In a toy dart launcher one small part has to catch a dart as it is pushed in, hold it against its spring, and let it go when a finger presses.

Measured from the bore's axis, up toward the finger:
- Dart: 3.2 mm tail, with a notch 0.8 deep all round. The cocked spring pulls with 4 N.
- Guide: a slot 3.3 along the barrel and 7.5 across it, with ledges 6.2 below the axis, open for 2 mm each side of the middle. Its walls end 3 above the axis.
- Roof: the housing's inner face lies 7.1 above, its outside 8.5. The opening in it is 7.3 along the barrel and 3.3 across.
- Return spring: 3 mm outside, 2.4 inside, 8 long when free, seated 11 below.
- A child's finger works it, and it must not fall out.

One a launcher, 100,000 a year.

A slider with a window does all three jobs in one ABS moulding, parted across its middle.

The tail passes through the window. On the muzzle side the sill lies 2.2 mm below the axis, clear of the tail's 1.6 mm radius; it slopes up to 1.0 mm. The tail therefore pushes the slider down by 0.6 mm as it enters, and the return spring lifts the sill into the notch. There it overlaps the tail by 0.6 mm. Pressing the slider its full 1.2 mm clears the tail by another 0.6 mm.

The frame is 7.2 mm wide and 3 mm thick. It is too wide for the opening in the roof, so it can't come out, and its lower edge stops on the ledges after 1.2 mm.

A tab of 3 x 7 mm rises to 16.4 mm, almost 8 mm outside the housing, for the finger. Below, a 2.2 mm stub centres the spring, which is squeezed by 2 mm at rest.

The part in build123d (millimetres):

```python
"""Trigger. A slider with a window: the dart's tail rides over its sloping sill, the spring lifts that into the notch, the tab presses it out.
x points up toward the finger, z along the barrel, away from the muzzle; the bore's axis is x = y = 0."""

import math
from build123d import *

DRAFT = 1.0
TRIGGER_W = 7
TRIGGER_T = 3
TRIGGER_TOP = 16.4
TRIGGER_TRAVEL = 1.2
TRIGGER_FRAME, TRIGGER_WINDOW = (-5, 7, -3.6, 3.6), (-1, 3.4, -2, 2)


def spot(axis, level, u, v):
    """The point (u, v) of a plane across axis: (y, z) across x, (x, z) across y, (x, y) across z."""
    return Vector({"x": (level, u, v), "y": (u, level, v), "z": (u, v, level)}[axis])


def facing(axis, level, at, way):
    """A place whose z points along axis, to the side way."""
    return Plane(spot(axis, level, *at), x_dir=spot(axis, 0, 1, 0), z_dir=spot(axis, way, 0, 0)).location


def slope(degrees):
    return math.tan(math.radians(degrees))


def oblong(u0, u1, v0, v1):
    return [(u0, v0), (u1, v0), (u1, v1), (u0, v1)]


def mitre(a, b, c, by):
    """The corner b of the path a, b, c, moved to its left."""
    normals = [((p[1] - q[1]) / math.dist(p, q), (q[0] - p[0]) / math.dist(p, q)) for p, q in ((a, b), (b, c)) if p != q]
    (u0, v0), (u1, v1) = normals[0], normals[-1]
    k = by / (1 + u0 * u1 + v0 * v1)
    return b[0] + (u0 + u1) * k, b[1] + (v0 + v1) * k


def grown(points, by):
    area = sum(p[0] * q[1] - q[0] * p[1] for p, q in zip(points, points[1:] + points[:1]))
    return [mitre(*corner, -by if area > 0 else by) for corner in zip(points[-1:] + points, points, points[1:] + points[:1])]


def ruled(axis, *sections):
    """A loft with straight flanks through (level, outline) pairs."""
    return Solid.make_loft([Wire.make_polygon([spot(axis, level, *p) for p in points]) for level, points in sections], ruled=True)


def prism(points, axis, start, end, draft=0.0):
    """An outline extruded from start to end, narrowing by the draft."""
    if draft:
        return ruled(axis, (start, points), (end, grown(points, -abs(end - start) * slope(draft))))
    return Solid.extrude(Face(Wire.make_polygon([spot(axis, start, *p) for p in points])), spot(axis, end - start, 0, 0))


def rod(d, axis, at, start, end, draft=0.0):
    """A round of diameter d at start, narrowing by the draft."""
    plane, length = Plane(facing(axis, start, at, end - start)), abs(end - start)
    return Solid.make_cone(d / 2, d / 2 - length * slope(draft), length, plane) if draft else Solid.make_cylinder(d / 2, length, plane)


def trigger_window():
    sill, *rest = TRIGGER_WINDOW
    return ruled("z", (-TRIGGER_T / 2, oblong(sill - TRIGGER_TRAVEL, *rest)), (TRIGGER_T / 2, oblong(*TRIGGER_WINDOW)))


with BuildPart() as trigger:
    with BuildSketch():
        Polygon(*oblong(*TRIGGER_FRAME), align=None)
    extrude(amount=TRIGGER_T / 2, both=True)
    add([prism(oblong(4.5, TRIGGER_TOP, -TRIGGER_T / 2, TRIGGER_T / 2), "z", 0, way * TRIGGER_W / 2, DRAFT) for way in (1, -1)])
    add(trigger_window(), mode=Mode.SUBTRACT)
    add(rod(2.2, "x", (0, 0), TRIGGER_FRAME[0], TRIGGER_FRAME[0] - 2))  # centres the spring

result = trigger.part
```
